Two gas accumulators lie side by side above a robot's counterbalance cylinder, where dropped tools and swinging hoses could hit them. Measure back from the front face of the cylinder's head and up from the cylinder's axis. The accumulators are 140 mm across, at height 140 and 74 to either side, and reach from 62 to 508 back; their gas stems, 26 across, run on to 540. The head's front face has two M8 threads at height 160, 76 apart, and between them, at height 140, a plug with a 24 mm collar that must stay reachable. A burst plug stands on the head 46 back, up to height 185. A support at the far end offers a level face at height 216, with two M6 threads 457 back and 60 apart. A rod bellows 104 across starts at the head's front face. Four hundred machines a year need this protection.

The worst knocks come from above, so I put one strip over the top. It is S235 sheet, 3 mm thick and 220 wide, cut by laser, bent twice and powder coated. Bending needs no tool of its own at this volume.

The strip runs level at height 216, 6 mm above the accumulators, and rests on the far support. Near the head it slopes down by 34 mm over 75, which still clears the burst plug, then turns down flat against the head's front face. Held at the head and on the support, the thin sheet can't rattle.

It ends at height 112, well above the bellows. A 28 mm hole leaves the pressure plug's collar free, so the plug can be reached with the guard in place. The strip covers the accumulators' crowns and leaves their outer sides open. It starts 543 back, 3 mm beyond the gas stems' ends. A strip that started 473 back, just behind the support's screws, would stop 67 mm short of those ends, and a dropped tool could strike the stems. The last 86 mm, behind the screws, are fastened at one end only, 63 mm above the stems.

The part in CadQuery (millimetres):

```python
"""Accumulator guard. x runs forward along the cylinder, whose head has its front face at x = 545; z is the height above the cylinder's axis."""

import math
import cadquery as cq

CLEAR = {6: 6.6, 8: 9}
HEAD_TO = 545
BOTTLE_Z = 140
STRAP_PATH, STRAP_WIDTH = [(2, 216), (470, 216), (HEAD_TO, 182), (HEAD_TO, 112)], 220  # it starts behind the gas stems, which end at x = 5
STRAP_SCREWS = [(88, -30), (88, 30)]
SHEET = 3
BEND_RADIUS = 1.5 * SHEET


def polar(r, angle, centre=(0, 0)):
    return centre[0] + r * math.cos(math.radians(angle)), centre[1] + r * math.sin(math.radians(angle))


def turn_at(a, b, c):
    """Degrees by which a path turns left at b."""
    return (math.degrees(math.atan2(c[1] - b[1], c[0] - b[0]) - math.atan2(b[1] - a[1], b[0] - a[0])) + 180) % 360 - 180


def outer_corner(a, b, c):
    """The corner of the sheet's outer face at the bend b."""
    heading = math.degrees(math.atan2(b[1] - a[1], b[0] - a[0]))
    turn = turn_at(a, b, c)
    return polar(SHEET / math.cos(math.radians(turn / 2)), heading + turn / 2 + 90, b)


start, *bends, end = STRAP_PATH
outer_bends = [outer_corner(*corners) for corners in zip(STRAP_PATH, STRAP_PATH[1:], STRAP_PATH[2:])]
outer_path = [(start[0], start[1] + SHEET), *outer_bends, (end[0] + SHEET, end[1])]

strap = (
    cq.Workplane("XZ", origin=(0, STRAP_WIDTH / 2, 0))
    .polyline(STRAP_PATH + outer_path[::-1])
    .close()
    .extrude(STRAP_WIDTH)
)
for (x, z), (outer_x, outer_z) in zip(bends, outer_bends):
    strap = (
        strap.edges(cq.selectors.NearestToPointSelector((x, 0, z)))
        .fillet(BEND_RADIUS)
        .edges(cq.selectors.NearestToPointSelector((outer_x, 0, outer_z)))
        .fillet(BEND_RADIUS + SHEET)
    )

front = cq.Workplane("YZ", origin=(HEAD_TO + SHEET, 0, 0))
top = cq.Workplane("XY", origin=(0, 0, STRAP_PATH[0][1] + SHEET))
result = (
    strap
    # screws
    .copyWorkplane(front)
    .pushPoints([(-38, 160), (38, 160)])
    .hole(CLEAR[8], 2 * SHEET)
    # plug
    .copyWorkplane(front)
    .pushPoints([(0, BOTTLE_Z)])
    .hole(28, 2 * SHEET)
    # support
    .copyWorkplane(top)
    .pushPoints(STRAP_SCREWS)
    .hole(CLEAR[6], 2 * SHEET)
)
```
